A rail testing trolley has side frames that slide on horizontal 25 mm h6 shafts, and this part is the lower half of the clamp that holds one shaft's inner end. Measured from the top of a 92 x 100 mm steel pad on the frame, the shaft's axis lies 39 mm up, along the pad's 100 mm side. The upper half is a cap, 68 mm across the shaft and 90 mm along it, whose underside lies 0.5 mm above the axis; it has four 6.6 mm holes on 48 mm across by 52 mm along, and leaves 11 mm of an M6 x 25 screw standing out below. In a 3 g jolt the shaft brings 860 N and a bending moment of 350 N·m into the clamp. Four shafts must end up parallel on a welded frame. It works outdoors; 48 are needed a year.

The clamp has to hold 350 N·m without slip and let four shafts be aligned after welding. I mill the block from S235, which welds to the pad. The shaft's seat is cut and the threads are tapped only then, in line with the other blocks, so weld distortion doesn't reach the shafts.

The block matches the cap at 68 x 90 mm. It is 38.5 mm high, so its top stops 0.5 mm below the axis. With the cap that leaves a 1 mm gap, and the screws squeeze the shaft instead of closing on the block.

Four M6 threads are 14 mm deep. The screws use 10 mm of them after the gap. The moment over the 52 mm screw spacing, with the 860 N itself, is 7.6 kN, or 3.8 kN for each of two screws; an M6 of grade 8.8 carries about 11 kN. Some 8.5 mm of steel stands between each thread and the seat, and 26.5 mm lies under the shaft.

The part in OpenSCAD (millimetres):

```openscad
// Shaft block. Lower half of the split shaft clamp; the shaft lies along y.

$fn = 96;

PITCH = [[3, 0.5], [4, 0.7], [5, 0.8], [6, 1], [8, 1.25], [10, 1.5], [12, 1.75]];
FRAME_Z = 250;
CENTRE_TUBE = 50;
CENTRE_TOP = FRAME_Z + CENTRE_TUBE;
SHAFT_Z = 345;
SHAFT_D = 25;
BLOCK_PAD = [92, 100, 6];
BLOCK_W = 68;
BLOCK_L = 90;
BLOCK_GAP = 0.5;
BLOCK_SCREWS = [48, 52];
BLOCK_Z = CENTRE_TOP + BLOCK_PAD[2];

eps = 0.01;

module corners(across, along) {
    for (a = [-1, 1], b = [-1, 1])
        translate([a * across / 2, b * along / 2, 0])
            children();
}

// A plain hole down from z = 0.
module hole(diameter, depth) {
    translate([0, 0, -depth])
        cylinder(d = diameter, h = depth + eps);
}

// A blind thread, with the tap drill three pitches deeper.
module tapped(size, depth) {
    pitch = lookup(size, PITCH);
    hole(size, depth);
    hole(size - pitch, depth + 3 * pitch);
}

// A flat rectangle that stands on z = 0.
module plate(size, radius = 2) {
    linear_extrude(size[2])
        offset(r = radius)
            offset(delta = -radius)
                square([size[0], size[1]], center = true);
}

axis = SHAFT_Z - BLOCK_Z;

difference() {
    plate([BLOCK_W, BLOCK_L, axis - BLOCK_GAP], 1);
    translate([0, BLOCK_L / 2, axis])
        rotate([-90, 0, 0])
            hole(SHAFT_D, BLOCK_L + eps);
    translate([0, 0, axis - BLOCK_GAP])
        corners(BLOCK_SCREWS[0], BLOCK_SCREWS[1])
            tapped(6, 14);
}
```
